A fitter opens each 690 V busbar contact with a quarter turn of a 1.6 x 10 mm screwdriver, and this part turns that into lift. It lies across the joint between two copper contact plates 74.2 mm wide, which are 9 mm apart when gripping and sprung together with 560 N; each must rise 0.6 mm, stay up unaided, and be left untouched when shut. It turns in 8.8 mm bearings in the walls of a cell 77.4 mm wide inside and 82.2 mm outside, made in two halves that part through the middle of the bearings, with neighbours at 25 mm pitch. On the operating side a hatch has two upright ribs, 11.6 mm apart and reaching in to 47 mm from the joint's midline, which must pass only if the contacts are shut; 80,000 a year.

The part touches live copper and a screwdriver, so it must insulate, and it must not soften beside warm contacts. I press it from glass-filled polyester dough, a thermoset.

The cam body is 8.4 mm thick one way and 10.2 mm the other. Shut, it lies slack in the 9 mm gap, so the springs' full force reaches the blades. Turned, it lifts each plate (10.2 - 9) / 2 = 0.6 mm. The corners have a 3.8 mm radius for easy turning, and the 0.8 mm flats left between them keep it open.

The body is 77 mm long and its ends are larger than the bearings, so it can't slide out. The 8.2 mm journals have 0.3 mm of slack all round.

Outside the wall is a paddle 18 x 10 mm, ending 50.5 mm from the midline. Shut, its 10 mm width passes between the hatch's ribs; open, its 18 mm blocks them. The screwdriver slot is 12 x 1.8 mm and 4 mm deep, closed at both ends so the blade can't slip out sideways.

The model, in build123d:

```python
"""Clamp cam. Lies slack between two contact plates; a quarter turn with a screwdriver lifts both off the blades.
Drawn shut: x runs from the joint's midline to the operating side, and y is upright."""

from build123d import *

PLAY = 0.2
DRAFT = 1
ROOT_R = 0.6
CAM, CAM_R, JOURNAL, PADDLE, PADDLE_Y, DRIVER_SLOT = (8.4, 10.2), 3.8, 8.2, (18, 10), 50.5, (12, 1.8, 4)
CARRIER_WALL = 2.4
CELL = (77.4, 22.2)
CARRIER_W = CELL[0] + 2 * CARRIER_WALL
CUT_R = 1


def boss(places, size, z0, z1, r=0, taper=0, mode=Mode.ADD):
    """Adds a block at each place, of that size at z0 and narrowing toward z1."""
    with BuildPart() as block:
        with BuildSketch(Plane.XY.offset(z0)) as plan:
            Rectangle(*size)
            if r:
                fillet(plan.vertices(), r)
        extrude(amount=z1 - z0)
        if taper:
            draft(block.faces().sort_by(Axis.Z)[1:-1], Plane.XY.offset(z0), taper if z1 > z0 else -taper)
    with Locations(places):
        add(block.part, mode=mode)


neck = CARRIER_W / 2 + PLAY
with BuildPart() as cam:
    boss([((neck + PADDLE_Y) / 2, 0)], (PADDLE_Y - neck, PADDLE[0]), 0, PADDLE[1] / 2, CUT_R, DRAFT)
    mirror(about=Plane.XY)
    with BuildSketch(Plane.YZ.offset(PADDLE_Y)):  # closed at both ends, for a 1.6 x 10 screwdriver, ISO 2380
        SlotOverall(*DRIVER_SLOT[:2])
    extrude(amount=-DRIVER_SLOT[2], taper=DRAFT, mode=Mode.SUBTRACT)
    fillet(cam.edges(Select.LAST).group_by(Axis.X)[0], ROOT_R)
    Cylinder(JOURNAL / 2, 2 * neck + 1, rotation=(0, 90, 0))
    with BuildSketch(Plane.YZ):
        RectangleRounded(*CAM, CAM_R)
    extrude(amount=CELL[0] / 2 - PLAY, both=True)

result = cam.part
```
